The rear strut of a rover's suspension ends in a joint on the middle axle. Design the end piece. Datum: the axle as z, with the strut tube's axis along x in the plane z = 0.

- Stub: 20 mm in diameter. Two flanged plastic bushes run on it, each 23 mm outside and 11.5 mm long, with a flange of 30 x 1.5 mm.
- A neighbouring strut's end piece, 46 mm across round the axle, has its face at z = -8.3. One bush flange and 0.1 mm of play must fit in between.
- On the other side a retaining cap stands at z = 22.9, again with a flange and 0.1 mm between.
- Strut tube: 32 mm outside, 29 mm inside, starting at x = 32.
- Load: up to 1.9 kN across the axle. The joint swings to and fro and never turns fully.
- Sand and dust. Two a year.

The neighbour leaves only 6.7 mm on one side of the tube's plane, while the bushes want length. So the eye is lopsided: 6.7 mm one way and 21.3 mm the other, 28 mm in all. Each bush sits 10 mm deep. The load comes in the tube's plane, 2.45 mm from the middle of the bush on the thin side and 17.05 mm from that of the other, so the first takes 1900 x 17.05 / 19.5 = 1660 N. Its pressure is 1660 / (20 x 11.5) = 7.2 MPa, and filled nylon bushes bear several times that.

The eye is 46 mm across a 23 mm bore, which leaves an 11.5 mm wall. Straight flanks run from it to a neck 34 mm wide, so the offset load finds a full section. A 28.8 mm plug, 50 mm long and bored to 25 mm, is bonded into the tube with a 0.1 mm glue line. A 3 mm cross hole takes the pin that sets the angle.

At the plug's root, 1.9 kN x 32 mm is 61 N m, about 60 MPa. 7075-T6 bears that easily. At two a year it is milled from a block: first with the plug standing up, then from each side.

The part in build123d (millimetres):

```python
"""Rear strut eye."""

from math import acos, atan2, cos, degrees, hypot, radians, sin, tan
from build123d import *

def polar(r, angle, about=(0, 0)):
    return (about[0] + r * cos(radians(angle)), about[1] + r * sin(radians(angle)))


UP, DOWN = (0, 0, 1), (0, 0, -1)
PITCH = {3: 0.5, 4: 0.7, 5: 0.8, 6: 1, 8: 1.25}
DRILL_POINT = 118
LEAD = 0.5  # lead-in chamfer
GLUE = 0.1  # bond line


def hole(at, along, d, depth, **how):
    """A hole from a face into the metal. how: through, tap, ream, sink (diameter of a countersink), seat (diameter and depth of a counterbore)."""
    return dict(at=tuple(at), along=tuple(along), d=d, depth=depth, **how)


TUBE_D, TUBE_WALL, OVERLAP = 32, 1.5, 50
PLUG_D, PLUG_BORE = TUBE_D - 2 * TUBE_WALL - 2 * GLUE, 25
CLOCK_D = 3
CLOCK_AT = OVERLAP / 2
EYE_D, EYE_THIN, EYE_THICK, EYE_NECK, EYE_COLLAR = 46, 6.7, 21.3, 26, 32
EYE_BORE = 23


def clock_hole(x, d=TUBE_D, along=DOWN):
    return hole((x, -along[1] * d / 2, -along[2] * d / 2), along, CLOCK_D, d, through=True)


def outline(points, plane=Plane.XY):
    """A polygon; a third number at a corner chamfers it."""
    path = []
    for k, p in enumerate(points):
        if len(p) == 2:
            path.append(p)
            continue
        for q in (points[k - 1], points[(k + 1) % len(points)]):
            t = p[2] / hypot(q[0] - p[0], q[1] - p[1])
            path.append((p[0] + t * (q[0] - p[0]), p[1] + t * (q[1] - p[1])))
    if sum(a[0] * b[1] - a[1] * b[0] for a, b in zip(path, path[1:] + path[:1])) < 0:
        path.reverse()
    with BuildSketch(plane) as sketch:
        Polygon(*path, align=None)
    return sketch.sketch


def section(points):
    """Half the section of a round piece: radius and height."""
    return outline(points, Plane.XZ)


def wrap(*circles):
    """The outline of a belt drawn round circles (x, y, radius), listed against the clock."""
    normals = []
    for a, b in zip(circles, circles[1:] + circles[:1]):
        normals.append(degrees(atan2(b[1] - a[1], b[0] - a[0]) - acos((a[2] - b[2]) / hypot(b[0] - a[0], b[1] - a[1]))))
    with BuildSketch() as sketch:
        with BuildLine():
            for k, c in enumerate(circles):
                following = circles[(k + 1) % len(circles)]
                if c[2]:
                    CenterArc(c[:2], c[2], normals[k - 1], (normals[k] - normals[k - 1]) % 360)
                Line(polar(c[2], normals[k], c), polar(following[2], normals[k], following))
        make_face()
    return sketch.sketch


def drills(holes):
    """The room that drills, taps and countersinks leave."""
    cutters = []
    for h in holes:
        r, depth = h["d"] / 2, h["depth"]
        if "sink" in h:
            mouth = [(0, 0), (h["sink"] / 2, 0), (r, h["sink"] / 2 - r)]
        elif "seat" in h:
            mouth = [(0, 0), (h["seat"][0] / 2, 0), (h["seat"][0] / 2, h["seat"][1]), (r, h["seat"][1])]
        else:
            mouth = [(0, 0), (r, 0)]
        foot = [(r, depth)]
        if h.get("tap") and not h.get("through"):
            r, depth = r - PITCH[h["d"]] / 2, depth + 3 * PITCH[h["d"]]
            foot += [(r, h["depth"]), (r, depth)]
        foot.append((0, depth if h.get("through") else depth + r / tan(radians(DRILL_POINT / 2))))
        cutters.append(Plane(h["at"], z_dir=h["along"]) * Solid.revolve(section(mouth + foot).face(), 360, Axis.Z))
    return cutters


def rod(d, start, end):
    start, end = Vector(start), Vector(end)
    return Solid.make_cylinder(d / 2, (end - start).length, Plane(start, z_dir=end - start))


CUT = Mode.SUBTRACT


def tube_plug(block, collar, d):
    """Half the section of a collar and of the plug that is bonded into a tube, along x."""
    return outline([(block, 0), (block, d / 2), (collar, d / 2), (collar, PLUG_D / 2), (collar + OVERLAP, PLUG_D / 2, LEAD), (collar + OVERLAP, 0)])


def plug_bore(start, collar):
    return rod(PLUG_BORE, (start, 0, 0), (collar + OVERLAP, 0, 0))


with BuildPart() as eye:
    extrude(Plane.XY.offset(-EYE_THIN) * wrap((0, 0, EYE_D / 2), (EYE_NECK, -TUBE_D / 2 - 1, 0), (EYE_NECK, TUBE_D / 2 + 1, 0)), EYE_THIN + EYE_THICK, dir=UP)
    revolve(tube_plug(EYE_NECK, EYE_COLLAR, TUBE_D), Axis.X)
    add(plug_bore(EYE_COLLAR, EYE_COLLAR), mode=CUT)
    r = EYE_BORE / 2
    revolve(section([(0, -EYE_THIN), (r + LEAD, -EYE_THIN), (r, LEAD - EYE_THIN), (r, EYE_THICK - LEAD), (r + LEAD, EYE_THICK), (0, EYE_THICK)]), Axis.Z, mode=CUT)
    add(drills([clock_hole(EYE_COLLAR + CLOCK_AT)]), mode=CUT)

result = eye.part
```
